Two servos stand side by side on an arm's turntable and lift the whole arm. This bracket holds both from behind; another holds them from the front.

Datum: the turntable's top face, the plane midway between the servos, and the servos' rear face. The turntable is 8 mm aluminium and can be tapped where you like. In the servos' rear face there are four M2.5 threads, 16 high, at 17.6 and 41.6 to each side. The servos' undersides hang 8 above the turntable. A junction box starts 30 behind the servos.

The arm's lead, 8 thick, comes up through the turntable's centre and leaves backward between the servos, low down, through this bracket's place.

At stall the pair gives 21 N m. Over the servos' depth of 33.5 that lifts the bracket with 627 N. Damp air; 30 a year.

An L is all the job needs, and 25 x 25 x 2 aluminium angle comes ready-made. At 30 a year it is sawn to 102, about the width of both servos, drilled in a jig and anodised.

The upright leg lies against the servos with four 2.9 holes at 16 high. The foot points backward and leaves 5 mm to the junction box. Two 4.5 holes for M4 screws lie 14 from the servos' face and 30 to each side, where a driver gets in from above.

Lifting bends the foot along its screws: 627 N × 12 mm = 7.5 N m on (102 − 9) × 2² / 6 = 62 mm³ is 121 MPa. The alloy yields at about 170, and this is stall, not work.

A 16 mm hole in the middle, 12 high, lets the lead out; 8.6 mm of leg remain between it and the nearest screw holes.

CAD program (CadQuery, mm):

```python
"""Rear servo angle. x runs backward from the servos' rear face, so FRONT here points to the arm's rear; z runs up from the turntable."""

import cadquery as cq

SIDES = (-1, 1)
CLEAR = {2: 2.4, 2.5: 2.9, 3: 3.4, 4: 4.5, 5: 5.5, 6: 6.6, 8: 9, 10: 11}
LARGE = dict(w=33.5, l=58.5, t=44, top=13.75, horn=26, rise=2.6, boss=10, pcd=22, m=2.5, frame=28, gap=2.75, face_y=12.5, side_z=12, side_x=(-8, -37))
TURNTABLE_Z = (401, 409)
SHOULDER_Z = 462
SHOULDER_GAP = 6
BRACKET_T = 2
SHOULDER_Y = SHOULDER_GAP / 2 + BRACKET_T + LARGE["t"] / 2 + LARGE["rise"]
SERVO_ANGLE, SERVO_ANGLE_L, SERVO_ANGLE_WAY, SERVO_ANGLE_HOLE, SERVO_ANGLE_SCREWS = 25, 102, 12, 16, [(14, -30), (14, 30)]


def drill(plane, places, d, depth):
    """Holes that go from the plane along its normal."""
    return cq.Workplane(plane).pushPoints(places).circle(d / 2).extrude(depth)


def angle_section(leg, t):
    return [(0, 0), (leg, 0), (leg, t), (t, t), (t, leg), (0, leg)]


SERVO_ANGLE_HOLES = [(a * SHOULDER_Y + b * LARGE["side_z"], SHOULDER_Z + LARGE["side_x"][1] - TURNTABLE_Z[1]) for a in SIDES for b in SIDES]
lead_way = True

angle = (
    cq.Workplane("XZ")
    .polyline(angle_section(SERVO_ANGLE, BRACKET_T))
    .close()
    .extrude(SERVO_ANGLE_L / 2, both=True)
    .cut(drill("XY", SERVO_ANGLE_SCREWS, CLEAR[4], BRACKET_T))
    .cut(drill("YZ", SERVO_ANGLE_HOLES, CLEAR[2.5], BRACKET_T))
)
if lead_way:
    angle = angle.cut(drill("YZ", [(0, SERVO_ANGLE_WAY)], SERVO_ANGLE_HOLE, BRACKET_T))  # way for the arm's lead

result = angle
```
